**Task:** clamp an encoder hub and two bearing inner rings on a motor's hollow aluminium shaft, and come off again for service.

- Heights from the module's rear face.
- Shaft: external thread M34 × 0.5, from height 2.6 to 7.4.
- Hub: flat underside at height 7, 38.4 mm across. The ring presses here with 3.4 kN, which takes about 20 N m of tightening.
- Driver board, fitted later: 40 mm hole, heights 4.8–6. The ring turns inside it.
- Cover below: its lip rises to height 2.1.
- Access for tightening: only from below, along the axis, around the shaft.
- Turns at up to 550 rpm, indoors and dry.
- 1,500 a year.

A fine thread tightened hard on aluminium can seize. Brass C360 runs well against it and cuts a clean M34 × 0.5 thread. The clamping face and thread are turned in one chucking, so the face pulls square on the hub. The back is then faced and slotted.

The ring is 4 mm high, from height 3 to 7, and engages between seven and eight turns of thread. It stays 0.9 mm above the cover's lip. At 38.5 mm outside it clears the board's hole by 0.75 mm all round.

A hexagon 38.5 mm over its corners would be 33.3 mm across its flats, less than the thread. So four slots in the lower face take a castle socket that comes up around the shaft. They are 4 mm wide and 1.2 mm deep, right across the 2.25 mm wall. At 20 N m each slot side carries 20 / 0.0181 / 4 = 276 N on 2.7 mm², about 100 MPa. That is the ring's highest stress, so the socket must fit fully.

The model, in CadQuery:

```python
"""Lock ring."""

import cadquery as cq

SEAM_EDGE = 0.1
LEAD_IN = 0.3
LOCK_THREAD = 34  # M34 x 0.5
LOCK_D = 38.5
LOCK_Z = 3
LOCK_TOP = 7
LOCK_SLOT_W = 4
LOCK_SLOT_DEPTH = 1.2


ring = (
    cq.Workplane("XY", origin=(0, 0, LOCK_Z))
    .circle(LOCK_D / 2)
    .circle(LOCK_THREAD / 2)
    .extrude(LOCK_TOP - LOCK_Z)
    .faces(">Z").edges(cq.selectors.RadiusNthSelector(-1)).chamfer(LEAD_IN)
    .faces(">Z").edges(cq.selectors.RadiusNthSelector(0)).chamfer(SEAM_EDGE)
    .faces("<Z").edges().chamfer(SEAM_EDGE)
)

# Four slots take a castle socket
slots = (
    cq.Workplane("XY", origin=(0, 0, LOCK_Z))
    .polarArray((LOCK_THREAD + LOCK_D) / 4, 0, 360, 4)
    .rect(LOCK_SLOT_W, LOCK_SLOT_W)
    .extrude(LOCK_SLOT_DEPTH)
)

result = ring.cut(slots)
```
